A balancing robot carries its battery on a shelf above its electronics, and the shelf has to draw out to the rear for access. Datum: middle of the width, over the axle, x right, y to the rear.

The side walls' inner faces are at x = ±41.5. Each has a slot 3.3 mm high, open to the rear and ending at y = 23, and an M3 × 16 screw at y = -2.5 that reaches 11.7 mm inward. The pack is 62 × 25 × 18 mm, 62 g, centred at x = -10, y = 17, and must stay put in any attitude under a 12 mm strap. To its right go a toggle switch with an M6 bush and two 1.4 mm supply leads that pass down. The robot can lie on its back, so nothing may pass y = 37. Five a year.

Drawing out to the rear decides the outline: 13 mm tabs at the rear corners, from y = 23 to 36, slide into the walls' open slots and stop at their ends. One screw on each side then holds the shelf, in a square nut pressed into a pocket 8 mm from the edge.

It is laser-cut from 3 mm plywood and needs no second operation.

Two strap slots, 13 × 3 mm, lie right against the pack's long faces, so the tightened strap pulls straight down. Lengthwise the left wall, 0.5 mm away, stops the pack on one side, and only the strap's friction holds it on the other. The pack ends 3 mm short of the nearest nut pocket.

The switch gets a 6.2 mm hole at x = 34.5, clear of the pack's end at x = 21. Behind it a 4 mm hole passes both leads side by side, 2.8 mm together. The rear edge at y = 36 stays inside the limit. At the front, two horns 5 mm wide run forward along the walls.

The model, in FreeCAD:

```python
"""Battery shelf."""

import FreeCAD as App
import Part
from FreeCAD import Vector

PLY = 3
SLOT_PLAY, TAB_LEAD_IN = 0.3, 0.5
INNER_HALF = 41.5  # centre to the inner face of a side plate
M3_CLEAR = 3.4
SHELF_FRONT, SHELF_REAR = -9.5, 36
HORN_W, HORN_TIP, HORN_R = 5, -13.5, 3
SHELF_TAB_W = 13
SHELF_SCREW = -2.5
SHELF_TAB_AT = SHELF_REAR - SHELF_TAB_W / 2
LEAD_HOLE_AT, LEAD_HOLE_D = (36, 23), 4
FRAME_NUT_AT, FRAME_SLOT_L = 8, 13  # from the shelf's side edge to the captive nut, and to the end of its slot
NUT_GRIP = 0.1  # the pocket is this much narrower than the nut
NUT_FLATS = 8
NUT_H = 2
BATTERY_AT = (-10, 17)
BATTERY_SIZE = (62, 25, 18)
STRAP_SLOT = (13, 3)
SWITCH_AT, SWITCH_HOLE = (34.5, 11), 6.2


def rounded(corners):
    """A plate with its outline through corners (x, y, radius), counter-clockwise."""
    points = [Vector(x, y, 0) for x, y, _ in corners]
    plate = Part.Face(Part.makePolygon(points + points[:1])).extrude(Vector(0, 0, PLY))
    for x, y, radius in corners:
        if radius:
            middle = Vector(x, y, PLY / 2)
            plate = plate.makeFillet(radius, [e for e in plate.Edges if e.CenterOfMass.distanceToPoint(middle) < 1e-3])
    return plate


def tab(width):
    """A tab through a side plate, about the plate's inner face, with its lead-in."""
    box = Part.makeBox(2 * PLY, width, PLY, Vector(-PLY, -width / 2, 0))
    return box.makeChamfer(TAB_LEAD_IN, [e for e in box.Edges if e.BoundBox.ZLength > PLY / 2])


def nut_slot():
    """The slot for a frame screw and its captive nut, about the edge that it enters."""
    slot = Part.makeBox(FRAME_SLOT_L, M3_CLEAR, PLY, Vector(-FRAME_SLOT_L, -M3_CLEAR / 2, 0))
    nut_l, nut_w = NUT_H + SLOT_PLAY, NUT_FLATS - NUT_GRIP
    nut = Part.makeBox(nut_l, nut_w, PLY, Vector(-FRAME_NUT_AT - nut_l, -nut_w / 2, 0))
    return slot.fuse(nut).removeSplitter()


half = [(INNER_HALF - HORN_W, SHELF_FRONT, HORN_R), (INNER_HALF - HORN_W, HORN_TIP, 0), (INNER_HALF, HORN_TIP, TAB_LEAD_IN), (INNER_HALF, SHELF_REAR, 0)]
shelf = rounded(half + [(-x, y, radius) for x, y, radius in reversed(half)])
reach = (BATTERY_SIZE[1] + STRAP_SLOT[1 - 1]) / 2 if False else (BATTERY_SIZE[1] + STRAP_SLOT[1]) / 2
shelf = shelf.multiFuse([tab(SHELF_TAB_W).translated(Vector(side * INNER_HALF, SHELF_TAB_AT, 0)) for side in (-1, 1)]).removeSplitter()

cuts = [
    nut_slot().translated(Vector(INNER_HALF, SHELF_SCREW, 0)),
    nut_slot().rotated(Vector(0, 0, 0), Vector(0, 0, 1), 180).translated(Vector(-INNER_HALF, SHELF_SCREW, 0)),
]
for side in (-1, 1):
    corner = Vector(BATTERY_AT[0] - STRAP_SLOT[0] / 2, BATTERY_AT[1] + side * reach - STRAP_SLOT[1] / 2, 0)
    cuts.append(Part.makeBox(STRAP_SLOT[0], STRAP_SLOT[1], PLY, corner))
cuts.append(Part.makeCylinder(SWITCH_HOLE / 2, PLY, Vector(*SWITCH_AT, 0)))
cuts.append(Part.makeCylinder(LEAD_HOLE_D / 2, PLY, Vector(*LEAD_HOLE_AT, 0)))

result = shelf.cut(cuts).removeSplitter()
Part.show(result)
```
